- A cover that turns endlessly with a drone's camera turret, closes the gap to the hull against splashes, and carries a circuit board.
- Datum: the top of a sheet-metal fork, on the pan axis. The sheet is 2.5 mm thick and 95 x 24 mm, widened to a 38 mm disc round the axis, with a 12.6 mm centre hole and M2.5 threads 26 mm to the left and right.
- Four 4.5 mm hexagon standoffs rise from the fork at 14.5 mm radius, on the diagonals.
- The board lies 5 mm up. One M2.5 screw holds it 37 mm ahead of the axis, and two hold it 29 mm behind, 25 mm to each side.
- Leads pass down at both ends of the fork, 43 mm from the axis.
- A fixed collar, 92 mm across, ends 14 mm up. The hull begins 19 mm up.
- 25 a year.

The fixed collar and the turning neck must overlap without touching. The neck therefore rises 16.5 mm, which is 2.5 mm past the collar's edge, and stays 1.8 mm outside it. It also keeps 2.5 mm below the hull. Its widest part is 103 mm across, and a groove runs round the outside.

Floor, wall, board posts and pilot are one PA12 print with 1.2 mm walls, as 25 a year would not repay a tool. The pilot, 12.2 mm across, drops into the fork's centre hole and centres the neck. Two 8 mm pads take the screws into the fork.

Three posts hold melted-in inserts for the board. Holes of 5.8 mm let the standoffs through, so the motor's load goes straight to the fork and not through nylon. Two slots in the floor lead the wires down, and a short skirt hides the fork's edge.

The part in OpenSCAD (millimetres):

```openscad
// Neck. z counts from the camera's tilt axis, 61 mm below the fork's top; -x is ahead.

$fn = 96;
eps = 0.01;

SIDES = [-1, 1];  // left, right
CLEAR_2_5 = 2.9;  // clearance hole
NECK_R = 51.5;
NECK_BOTTOM = 58;
NECK_TOP = 77.5;
NECK_WALL = 1.2;
NECK_PAD = 2;
NECK_SCREWS = [for (s = SIDES) [0, s * 26]];  // it is screwed on the fork
GIMBAL_SCREW_R = 14.5;
GIMBAL_HOLES = [for (k = [0:3]) GIMBAL_SCREW_R * [cos(45 + 90 * k), sin(45 + 90 * k)]];
SHEET_T = 2.5;
FORK_HALF = 45;
FORK_WEB = 58.5;
FORK_CENTRE = 12.6;
SPACER_HOLE = 5.8;
GIMBAL_BOARD_Z = 66;
GIMBAL_BOARD_HOLES = [[-37, 0], [29, -25], [29, 25]];
NECK_FLOOR = FORK_WEB + SHEET_T;

// Half section of the wall, (radius, height) corners
outside = [
    [NECK_R - 1, NECK_BOTTOM],
    [NECK_R - 1, 66.5],
    [NECK_R - 2.5, 67.5],
    [NECK_R - 2.5, 69],
    [NECK_R, 70.5],
    [NECK_R, 74.5],
    [NECK_R - 2.5, NECK_TOP]
];
lift = [0, -0.7, -0.7, 0.7, 0.7, -0.5, 0];
inside = [for (i = [0:len(outside) - 1]) outside[i] + [-NECK_WALL, lift[i]]];

module at(points, z) {
    for (p = points) translate([p[0], p[1], z]) children();
}

module hole(r) {
    translate([0, 0, -eps]) cylinder(r = r, h = NECK_TOP - NECK_BOTTOM + 2 * eps);
}

module lead_slot(length, width) {
    hull()
        for (s = SIDES)
            translate([0, s * (length - width) / 2]) circle(d = width);
}

difference() {
    union() {
        rotate_extrude($fn = 192)
            polygon(concat(outside, [for (i = [len(inside) - 1:-1:0]) inside[i]]));
        translate([0, 0, NECK_FLOOR])
            cylinder(r = NECK_R - 1.5, h = NECK_WALL, $fn = 192);
        // a pilot in the fork's centre hole
        translate([0, 0, NECK_FLOOR - NECK_PAD])
            cylinder(r = FORK_CENTRE / 2 - 0.2, h = NECK_PAD + NECK_WALL);
        at(NECK_SCREWS, NECK_FLOOR)
            cylinder(r = 4, h = NECK_PAD);
        at(GIMBAL_BOARD_HOLES, NECK_FLOOR)
            cylinder(r = 3.75, h = GIMBAL_BOARD_Z - NECK_FLOOR);
    }
    at([[0, 0]], NECK_BOTTOM) hole(FORK_CENTRE / 2 - 0.2 - NECK_WALL);
    at(NECK_SCREWS, NECK_BOTTOM) hole(CLEAR_2_5 / 2);
    at(GIMBAL_BOARD_HOLES, NECK_BOTTOM) hole(1.75);
    at(GIMBAL_HOLES, NECK_BOTTOM) hole(SPACER_HOLE / 2);
    // the leads go down to the fork's legs
    for (s = SIDES)
        translate([0, s * (FORK_HALF - 2), NECK_FLOOR - eps])
            linear_extrude(NECK_WALL + 2 * eps)
                lead_slot(11.5, 9);
}
```
